Each of a gripper's three suction cups hangs on a small plate that can be taken off by itself, 18,000 a year. Measured from the cup's axis, a flat carrier ends 15.8 mm away and takes two M4 screws 25.5 mm away, 15 mm either side of the centre line; a hollow stem with an 8 mm thread passes on the axis, and a plastic nest with a foot of 42 x 31 mm stands centred on it, with threads for 2.9 mm screws 13 mm either side and 7 mm on the side away from the carrier. The cup pulls with 11 N and the moving bottle adds 3 N in any direction, at its middle, which lies on the cup's axis 46 mm in front of the plate, in a dry indoor cell.

The plate is a short flat arm with five holes, and 18,000 a year suit a stamping tool that makes outline and holes in one hit. Sheet of 5052-H32 shears cleanly; tumbling takes off the burr and anodising keeps it clean.

It is 42 mm wide, like the nest, and 47.5 mm long: 15.5 mm beyond the axis to the nest's edge, and 32 mm the other way. So it overlaps the carrier by 16.2 mm and leaves 4.25 mm of metal beyond the screws' holes.

The cup's pull closes through the nest, so at the screws only the bottle's 3 N bend a section of 33 x 3 mm. The bottle's middle lies 25.5 mm beyond the screws and 47.5 mm in front of the sheet's middle, so the lever is at most 54 mm: 3 × 54 / 49.5 = 3.3 MPa. Thinner sheet would bear that too, but 3 mm gives the stem's shoulder and nut a firm seat.

The holes are 8.2 mm for the stem, 4.5 for the M4 screws and 3.6 for the nest's, all larger than the sheet is thick, so the punches last. Corners have 3 mm radii, as people handle the gripper.

CAD program (build123d, mm):

```python
"""Cup plate."""

import functools
from build123d import *

CLEAR = {2: 2.4, 2.5: 2.9, 3: 3.4, 4: 4.5, 5: 5.5, 6: 6.6, 8: 8.5}
CUP_Y = 93
BEAM_SCREWS = (15, 67.5)
SHEET = 3
NEST_WIDE = 42
NEST_HIGH = 31
NEST_SCREWS = (13, 7)
CUP_PLATE_TOP = 61
STEM_D = 8


def rounded(corners):
    """Flat outline through (x, y, corner radius) points."""
    face = Face(Wire.make_polygon([(x, y, 0) for x, y, _ in corners]))
    for x, y, radius in corners:
        if radius:
            face = face.fillet_2d(radius, [face.vertices().sort_by_distance((x, y, 0))[0]])
    return face if face.normal_at().Z > 0 else -face


NEST_HOLES = [(side * NEST_SCREWS[0], NEST_SCREWS[1]) for side in (-1, 1)]


def cup_plate_corners():
    top, bottom, side = CUP_PLATE_TOP - CUP_Y, NEST_HIGH / 2, NEST_WIDE / 2
    return [(side, top, 3), (side, bottom, 3), (-side, bottom, 3), (-side, top, 3)]


def cup_plate_holes():
    return [(0, 0, STEM_D + 0.2), *[(side * BEAM_SCREWS[0], BEAM_SCREWS[1] - CUP_Y, CLEAR[4]) for side in (-1, 1)], *[(x, y, CLEAR[3] + 0.2) for x, y in NEST_HOLES]]


def flat_plate(corners, holes, thick):
    with BuildPart() as plate:
        with BuildSketch():
            add(rounded(corners))
            for x, y, d in holes:
                with Locations((x, y)):
                    Circle(d / 2, mode=Mode.SUBTRACT)
        extrude(amount=thick)
    return plate.part


@functools.cache
def make_cup_plate():
    return flat_plate(cup_plate_corners(), cup_plate_holes(), SHEET)


result = make_cup_plate()
```
